A loaded trailer rolls on this wheel, which carries 8 kN on concrete, boards and gravel in all weathers. It must be at least 130 mm across and 80 wide, and turns on a fixed 18 mm steel sleeve. From the middle of the tread, 34 mm thrust washers face the hub at 46 mm on one side and 34.3 mm on the other, the brake side; there a rubber ring, 102 mm outside and 86 inside, waits at 36.5 mm on a 102 mm steel disc and presses in with 2.3 kN. The fork's legs stand 49 mm to each side, its top leaves a radius of 80 mm, and 10,000 wheels are needed a year.

Width and load call for a stiff wheel that doesn't rust, so I mould it in PA6-GF30, 150 mm across and 90 wide. The bore is 18.5 mm and the hub 79.9 long, so the sleeve presses with 8000 / (18 × 79.9) = 5.6 MPa and needs only grease. The washers leave 0.4 mm of end play for the nylon to swell.

Thick nylon sinks and warps, so pockets keep the walls to 4.5 mm or less. Forty spokes at the rim stand under the forty tread ribs, and carry them to a ring. Twenty more, one under each pair of ribs, carry that ring inward.

The brake needs an unbroken track. The middle pockets are therefore cored from the far side only, 78 mm deep, and end in a closed 3 mm wall. A recess 104.5 mm wide takes the brake's disc. Those long cores are slender and need good cooling.

CAD program (FreeCAD, mm):

```python
"""Wheel."""

import math

import FreeCAD as App
import Part
from FreeCAD import Vector

FORK_W = 108
WHEEL_D, WHEEL_W, WHEEL_CROWN, TREAD_RIBS, TREAD_GAP, TREAD_DEPTH = 150, 90, 0.7, 40, 5, 1.2
WHEEL_HUB_L, WHEEL_BORE, WHEEL_WALL, WEB_T, WHEEL_RINGS, SPOKE_T = 91.8, 18.5, 3.2, 4, (30, 54), 3.5
RIM_T = 4.5  # of the outer ring and the spokes under it
HUB_WASHER_D = 34
HUB_X = 34
CAM_GAP = 2.5
PUSH_L = 10
SHOE_T = 5
FRICTION_T = 5
FRICTION_PLAY = 0.4
TRACK_T = 3
CAM_X = FORK_W / 2 + CAM_GAP
SHOE_X = CAM_X - PUSH_L
TRACK_X = SHOE_X - SHOE_T - FRICTION_T - FRICTION_PLAY

ORIGIN, Z = Vector(0, 0, 0), Vector(0, 0, 1)


def turned(*profile):
    """A solid about z from (radius, z) points."""
    points = [Vector(x, 0, z) for x, z in profile]
    return Part.Face(Part.makePolygon(points + points[:1])).revolve(ORIGIN, Z, 360)


def ring(solid, count, start):
    """Copies of a solid around z, as one compound."""
    return Part.makeCompound([solid.rotated(ORIGIN, Z, start + 360 / count * i) for i in range(count)])


def pocket_outline(inside, outside, spokes, spoke, grow):
    """The rounded outline of a pocket centred on x, grown outwards all round."""
    turn = App.Rotation(Z, -180 / spokes)
    y = spoke / 2 + 1
    near = turn.multVec(Vector(math.sqrt((inside + 1) ** 2 - y**2), y, 0))  # centres of the corner radii
    far = turn.multVec(Vector(math.sqrt((outside - 1) ** 2 - y**2), y, 0))
    side = turn.multVec(Vector(0, -1, 0))
    inward = near * (-1 / near.Length)
    outward = far * (1 / far.Length)
    radius = 1 + grow

    a = near + inward * radius
    b = near + (inward + side).normalize() * radius
    c = near + side * radius
    d = far + side * radius
    e = far + (side + outward).normalize() * radius
    f = far + outward * radius
    a2, b2, c2, d2, e2, f2 = [Vector(p.x, -p.y, 0) for p in (a, b, c, d, e, f)]
    curves = [
        Part.Arc(a, b, c),
        Part.LineSegment(c, d),
        Part.Arc(d, e, f),
        Part.Arc(f, Vector(outside + grow, 0, 0), f2),
        Part.Arc(f2, e2, d2),
        Part.LineSegment(d2, c2),
        Part.Arc(c2, b2, a2),
        Part.Arc(a2, Vector(inside - grow, 0, 0), a),
    ]
    return Part.Wire([curve.toShape() for curve in curves])


def wheel_pockets(inside, outside, spokes, floor, depth, spoke=SPOKE_T):
    """A ring of cored pockets between spokes; at the rim one spoke stands under each rib."""
    bottom = pocket_outline(inside, outside, spokes, spoke, 0)
    top = pocket_outline(inside, outside, spokes, spoke, abs(depth) * math.tan(math.radians(0.5)))
    pocket = Part.makeLoft([bottom, top.translated(Vector(0, 0, depth))], True)  # no radius at its floor
    return ring(pocket.translated(Vector(0, 0, floor)), spokes, -180 / TREAD_RIBS)


r, half, wall, (small, large) = WHEEL_D / 2, WHEEL_W / 2, SPOKE_T / 2, WHEEL_RINGS
at_hub = wheel_pockets(WHEEL_BORE / 2 + SPOKE_T, small - wall, TREAD_RIBS // 4, WEB_T / 2, half)
at_rim = wheel_pockets(large - wall + RIM_T, r - TREAD_DEPTH - WHEEL_WALL, TREAD_RIBS, WEB_T / 2, half)
at_track = wheel_pockets(small + wall, large - wall, TREAD_RIBS // 2, TRACK_X - TRACK_T, -WHEEL_W, RIM_T)  # a spoke under each pair of ribs

sections = []
for z, sink in ((0, 0), (half, WHEEL_CROWN)):
    bottom = r - TREAD_DEPTH - sink
    top = bottom + 2 * TREAD_DEPTH
    wide = (TREAD_GAP + 2 * TREAD_DEPTH + sink / 2) / 2
    narrow = wide - 2 * TREAD_DEPTH / math.tan(math.radians(50))
    points = [(bottom, -narrow, z), (top, -wide, z), (top, wide, z), (bottom, narrow, z)]
    sections.append(Part.makePolygon([Vector(*p) for p in points + points[:1]]))
groove = Part.makeLoft(sections, True)

wheel = (
    turned((WHEEL_BORE / 2, 0), (r, 0), (r - WHEEL_CROWN, half), (HUB_WASHER_D / 2 + 5, half),
           (HUB_WASHER_D / 2, WHEEL_HUB_L / 2), (WHEEL_BORE / 2, WHEEL_HUB_L / 2))
    .cut(ring(groove, TREAD_RIBS, 180 / TREAD_RIBS))
    .cut(at_hub)
    .cut(at_rim)
)
wheel = wheel.fuse(wheel.mirror(ORIGIN, Z))
wheel = wheel.cut(at_track)  # cored from the far side, which leaves the brake a closed track
for radius, z in (
    (large - wall, TRACK_X),  # recess for the brake
    (HUB_WASHER_D / 2 + 1, HUB_X),  # and for the hub's washer
):
    wheel = wheel.cut(turned((0, z), (radius, z), (radius + 0.3, z + 10), (0, z + 10)))

result = wheel
Part.show(result)
```
